A robot's thumb ends in a plastic stub that stands out of a metal trim ring. It needs an end that can press piano keys and grip small objects.

From the ring's front face:
- The stub is 15.6 mm across for 7 mm, then 10 mm across up to 13 mm.
- The ring is 19 mm across, and the new end should continue its line.
- It may stand out 33 mm at most, because the thumb's drive runs short of torque beyond that.
- Keys meet the thumb at 44° to 59° to its length, always on the same side.
- It presses with up to 15 N and must not slip or come off.

The robot stands indoors. The need is 100 a year.

The end must grip, give a little and stay on a stepped stub. A hollow cap in NBR, compression moulded and bonded on, does all three.

It starts 18.8 mm across, just inside the ring's edge, and is 21.5 mm long. Inside, the socket copies the stub's two steps with 0.05 mm of room all round for glue, and 0.3 mm in depth so that the cap seats against the ring. The steps give the bond more area and keep the cap from rocking.

Keys meet the thumb at a steep angle, so they touch near the end. There the pressing side curves away more than the back does, and gives a rounded face over the whole 44° to 59°. The socket runs on past the stub's end in a hollow cone 3 mm deep. About 4 mm of solid rubber lies between this cone and the face that the keys press, so 15 N does not press through to the stub. Round the stub's wide step, away from the keys, the wall is only 1.1 to 1.5 mm.

The part in FreeCAD (millimetres):

```python
"""Thumb tip."""

import math
import FreeCAD as App
import Part
from FreeCAD import Vector

THUMB_TIP = ((0, 9.4, -9.4, 9.4, 2), (8, 9.1, -8.9, 8.9, 2.1), (15, 8.1, -6.8, 7.6, 2.1), (19.5, 5.8, -3.8, 5.8, 2), (21.5, 2, -0.4, 2.8, 2))
THUMB_RING_W, THUMB_NECK, THUMB_SPIGOT = 3, (15.6, 10), (10, 16)


def profile(points):
    """A half section (r, z) to revolve."""
    corners = [Vector(r, 0, z) for r, z in points]
    return Part.Face(Part.makePolygon(corners + corners[:1]))


def oval(z, x0, x1, y0, y1, fullness, count=24):
    """Points round a section across z: fullness 2 is an ellipse, 6 nearly a rectangle."""
    turns = [k * math.tau / count for k in range(count)]
    reach = [(abs(math.cos(t)) ** fullness + abs(math.sin(t)) ** fullness) ** (-1 / fullness) for t in turns]
    return [Vector((x0 + x1 + (x1 - x0) * r * math.cos(t)) / 2, (y0 + y1 + (y1 - y0) * r * math.sin(t)) / 2, z) for t, r in zip(turns, reach)]


def outline(*row):
    points = oval(*row)
    curve = Part.BSplineCurve()
    curve.interpolate(Points=points, PeriodicFlag=True, Parameters=[float(k) for k in range(len(points) + 1)])
    return Part.Wire([curve.toShape()])


def curve_through(rows, steps):
    """Gives the row at any distance along smooth curves that pass through the rows, steps apart, and never overshoot them."""
    rates = [[(v - u) / h for u, v in zip(a, b)] for a, b, h in zip(rows, rows[1:], steps)]
    slopes = [rates[0], *([2 * p * q / (p + q) if p * q > 0 else 0 for p, q in zip(a, b)] for a, b in zip(rates, rates[1:])), rates[-1]]

    def row_at(s):
        s, k = min(max(s, 0), sum(steps)), 0
        while k < len(steps) - 1 and s > steps[k]:
            s, k = s - steps[k], k + 1
        t, h = s / steps[k], steps[k]
        return [(1 + 2 * t) * (1 - t) ** 2 * a + t * (1 - t) ** 2 * h * p + t * t * (3 - 2 * t) * b + t * t * (t - 1) * h * q
                for a, b, p, q in zip(rows[k], rows[k + 1], slopes[k], slopes[k + 1])]
    return row_at


def even(rows, count):
    steps = [math.hypot(b[0] - a[0], max(abs(v - u) for u, v in zip(a[1:5], b[1:5]))) for a, b in zip(rows, rows[1:])]
    row_at = curve_through(rows, steps)
    return [row_at(i * sum(steps) / (count - 1)) for i in range(count)]


def sections(rows, count=20):
    """Evenly spaced sections through rows (z, half width, y0, y1, fullness) or (z, x0, x1, y0, y1, fullness)."""
    return [outline(*row) for row in even([r if len(r) == 6 else (r[0], -r[1], *r[1:]) for r in rows], count)]


def thumb_tip_socket():
    (mouth, step), (r, depth) = ((d / 2 + 0.05, length - THUMB_RING_W + 0.3) for d, length in (THUMB_NECK, THUMB_SPIGOT))
    return [(0, 0), (mouth, 0), (mouth, step), (r, step), (r, depth), (1.5, depth + 3), (0, depth + 3)]


tip = Part.makeLoft(sections(THUMB_TIP, 12), True, False, False, 8)
socket = profile(thumb_tip_socket()).revolve(Vector(0, 0, 0), Vector(0, 0, 1), 360)

result = tip.cut(socket)
Part.show(result)
```
